- A gearmotor lies across a rover's hull. This part holds its tail end, 240 mm from the main mounting.
- Datum: the motor's axis.
- The tail is 64 mm across and sits in a stock rubber grommet, made for a 68 mm hole in 3 mm sheet.
- The tail passes a bulkhead through a notch 76 mm wide, open at the top. The part lies flat against that bulkhead.
- The bulkhead has two upright slots, 48 mm either side of the axis, for M5 screws. The motor moves 3 mm up or down when its belt is set.
- Screws can be reached only from the bulkhead's other side.
- Free height: 50 mm above and below the axis.
- Load: 150 N up or down at peak belt pull.
- 100 a year.

The grommet fixes the sheet at 3 mm and the hole at 68 mm. The rest is a flat plate that bridges the notch, laser-cut from 5052 with no bends.

It is 114 mm wide, so it laps the bulkhead by 19 mm on each side of the 76 mm notch. At 84 mm high it leaves 8 mm of metal above and below the hole. With 3 mm of belt setting it reaches 45 mm from the axis, inside the 50 mm allowed. The corners are rounded to 30 mm.

Nobody can hold a nut behind it, so the two screw holes are cut at 6.4 mm for pressed-in M5 nuts. They are plain round holes, because the bulkhead's slots already give the travel. The tail is clamped wherever the belt leaves it. At 150 N each screw carries only 75 N.

CAD program (FreeCAD, mm):

```python
"""Motor steady. Carries the motor's tail in the far bulkhead, so that neither its weight nor the belt tilts it."""

import FreeCAD as App
import Part
from FreeCAD import Vector

MOTOR_TAIL_D = 64
STEADY, STEADY_SCREWS, GROMMET_WALL = (114, 84, 3), 96, 2
CLINCH = {3: (4.2, 6.3, 1.5), 4: (5.4, 7.9, 2), 5: (6.4, 8.7, 2), 6: (8.7, 11, 4)}  # hole, body, height
STEADY_SPOTS = [Vector(way * STEADY_SCREWS / 2, 0, 0) for way in (-1, 1)]


def plate(size, corner, *drilled):
    """A flat plate on z = 0. drilled: (places on its underside, diameter)."""
    flat = Part.makeBox(size[0], size[1], size[2], Vector(-size[0] / 2, -size[1] / 2, 0))
    flat = flat.makeFillet(corner, [e for e in flat.Edges if e.BoundBox.ZLength > size[2] / 2])
    for spots, d in drilled:
        for spot in spots:
            flat = flat.cut(Part.makeCylinder(d / 2, size[2], spot))
    return flat


result = plate(STEADY, 30, ([Vector()], MOTOR_TAIL_D + 2 * GROMMET_WALL), (STEADY_SPOTS, CLINCH[5][0]))
Part.show(result)
```
